A grey accent frames each of the five recesses in a pool cleaner's wheels. With four wheels that makes 600,000 pieces a year, so each must be cheap and quick to fit.

Coordinates lie in the wheel's face, from its axis:
- The trim sits on a flat ledge round the recess. The wheel is moulded in ASA.
- The ledge's outer edge runs through (20.5, 12.5), (71.5, 17), (65, 36), (54, 49), (42, 57.5), (30, 57), (14, 43.5) and (12, 18).
- The recess runs through (26, 20.5), (63.5, 23.5), (59.5, 34), (50.5, 45), (41, 52), (32, 52), (19.5, 41) and (18, 24), and must stay uncovered.
- Holes of 2.6 mm go through the 3 mm ledge at (34, 17.3), (60, 19.6) and (16.3, 36).
- A slot goes through the ledge at the hub end, from (22, 13.6) to (25.6, 18.6), and must stay uncovered too.
- The only loads are knocks and the owner's hands. It lives in chlorinated water and sun.

The ledge leaves a narrow band, so the trim is an open loop round the recess, about 4 mm wide in its slimmest limbs and 3.5 mm high. It stops short of closing at the hub end, which leaves the slot there open.

Its sides lean 14°. That catches the light, and lets the piece drop out of a simple two-part mould, which matters at this number. All of the loop lies on one side of the parting plane.

Three pegs of 2.4 mm, each 3 mm long with a tapered tip, place it without a jig. They leave 0.1 mm all round in their holes for solvent cement, which needs no screw or clip. ABS suits both the cement and the grey paint.

CAD program (build123d, mm):

```python
"""Spoke trim."""

import math
from build123d import *

DRAFT = 1
WHEEL_WALL = 3
TRIM_H = 3.5
SPOKE_TRIM = [(26, 13.6), (70.6, 17.6), (64.4, 35.6, 30), (53.6, 48.6, 30), (41.8, 56.9, 7), (30.2, 56.4, 6), (14.6, 43.2, 6), (12.8, 19.5), (17, 19.5), (18.7, 41.3, 4), (31.7, 52.6, 4), (41.2, 52.7, 5), (51, 45.5, 30), (60.1, 34.3, 30), (64.5, 23), (26, 19.8)]
TRIM_PEGS = [(34, 17.3), (60, 19.6), (16.3, 36)]
TRIM_PEG_D = 2.4


def tan(degrees):
    return math.tan(math.radians(degrees))


def outline(points, z=0, grow=0):
    """A closed wire through anticlockwise points (x, y, corner radius), its sides moved out by grow (one figure, or one a side)."""
    n, spots = len(points), [Vector(p[0], p[1], z) for p in points]
    grow = list(grow) if isinstance(grow, (list, tuple)) else [grow] * n
    ways = [(spots[(k + 1) % n] - spots[k]).normalized() for k in range(n)]
    ends = []
    for k, p in enumerate(points):
        a, b, sine = ways[k - 1], ways[k], ways[k - 1].cross(ways[k]).Z
        corner = spots[k] + (a * grow[k] - b * grow[k - 1]) / sine
        if len(p) > 2 and p[2]:
            r = max(p[2] + math.copysign(1, sine) * min(grow[k - 1], grow[k]), 0.4)
            back = r * abs(sine) / (1 + a.dot(b))
            ends.append((corner - a * back, corner + (b - a).normalized() * (math.hypot(r, back) - r), corner + b * back))
        else:
            ends.append((corner,))
    edges = []
    for here, there in zip(ends, ends[1:] + ends[:1]):
        edges += [Edge.make_three_point_arc(*here)] if len(here) > 1 else []
        edges.append(Edge.make_line(here[-1], there[0]))
    return Wire(edges)


def tapered(points, z0, z1, draft=DRAFT, grow=0, at=Plane.XY, level=None):
    """An extrusion from z0 to z1 that narrows toward z1 by draft (one angle, or one a side). The outline holds at level, or else at z0; grow moves its faces out."""
    if not draft:
        return at * Solid.extrude(Face(outline(points, z0, grow)), (0, 0, z1 - z0))
    drafts = draft if isinstance(draft, (list, tuple)) else [draft] * len(points)
    level, way = z0 if level is None else level, math.copysign(1, z1 - z0)
    loft = Solid.make_loft([outline(points, z, [grow / math.cos(math.radians(d)) - (z - level) * way * tan(d) for d in drafts]) for z in (z0, z1)], ruled=True)
    flat = lambda face: Face(Wire.make_polygon([e @ 0 for e in face.outer_wire().order_edges()]))
    return at * Solid(Shell([flat(f) if f.geom_type == GeomType.BSPLINE and f.is_planar else f for f in loft.faces()]))


def peg(x, y, z0, z1, d, draft=DRAFT, at=Plane.XY):
    """A round boss or core pin, d across at z0, that narrows toward z1."""
    base = Plane((x, y, z0), x_dir=(1, 0, 0), z_dir=(0, 0, z1 - z0))
    return at * (Solid.make_cone(d / 2, d / 2 - abs(z1 - z0) * tan(draft), abs(z1 - z0), base) if draft else Solid.make_cylinder(d / 2, abs(z1 - z0), base))


def press_peg(x, y, z0, z1, d):
    """A straight peg with a lead-in at z1."""
    tip = z1 - math.copysign(0.6, z1 - z0)
    return peg(x, y, z0, tip, d, 0) + peg(x, y, tip, z1, d, 30)


with BuildPart() as trim:
    add(tapered(SPOKE_TRIM, 0, TRIM_H, 14))
    add([press_peg(x, y, 0, -WHEEL_WALL, TRIM_PEG_D) for x, y in TRIM_PEGS])

result = trim.part
```
